- Small ring that completes a ball check valve in a hydraulic ankle. Each ankle has four valves, so 6,000 are needed a year.
- It sits in a 3.6 mm bore, in steel or aluminium, with 8.5 mm from its outer face to the bore's floor. The ball, its spring and its stop need the inner 6 mm.
- Ball: 3 mm, hardened. In three valves it closes on this ring's inner end; in the fourth it closes at the bore's far end, and the ring only keeps the stop in place.
- Oil flows through the ring, and wants as wide a passage as the ball allows.
- Up to 170 bar across the closed valve, pushing the ring outward.
- It can't be reached again once fitted. Silicone oil, −20 to 60 °C.

At 6,000 a year the ring should drop off a lathe complete, so every feature is round and both ends are alike: it can't be fitted the wrong way. It is turned from 316 stainless bar.

A reamed 2 mm hole serves as passage and seat. The 3 mm ball rests on its sharp edge, which closes on a thin line and needs no ground cone. A much wider hole would let the ball wedge, and a narrower one would throttle.

The outside is 3.63 mm, a press of 0.03 mm in the bore, with 0.2 mm chamfers to start it straight. It is 2.5 mm long, which uses all that the ball, spring and stop leave. At 170 bar the oil pushes with 173 N on the full bore. The 2.1 mm of grip has 24 mm², so friction must give 7 MPa, and the press must be proved to hold that.

CAD program (FreeCAD, mm):

```python
"""Check seat."""

from math import radians, tan

import FreeCAD as App
import Part
from FreeCAD import Vector

SPOOL_HOLE = 2
CHECK_BORE = 3.6
SEAT_L = 2.5
PRESS = 0.03


def half_section(points):
    """The half section (radius, height) of a round piece."""
    corners = [Vector(r, 0, z) for r, z in points]
    return Part.Face(Part.makePolygon(corners + corners[:1]))


def land(d, z0, z1, first=0.0, last=0.0, angle=45):
    """A length of one diameter in a half section, with a chamfer at either end (negative in a bore)."""
    r, run = d / 2, 1 / tan(radians(angle))
    start = [(r - first, z0), (r, z0 + abs(first) * run)] if first else [(r, z0)]
    return start + ([(r, z1 - abs(last) * run), (r - last, z1)] if last else [(r, z1)])


SEAT_OUTSIDE = land(CHECK_BORE + PRESS, 0, SEAT_L, 0.2, 0.2)

seat = half_section(SEAT_OUTSIDE + land(SPOOL_HOLE, 0, SEAT_L)[::-1]).revolve(
    Vector(0, 0, 0), Vector(0, 0, 1), 360
)

result = seat
Part.show(result)
```
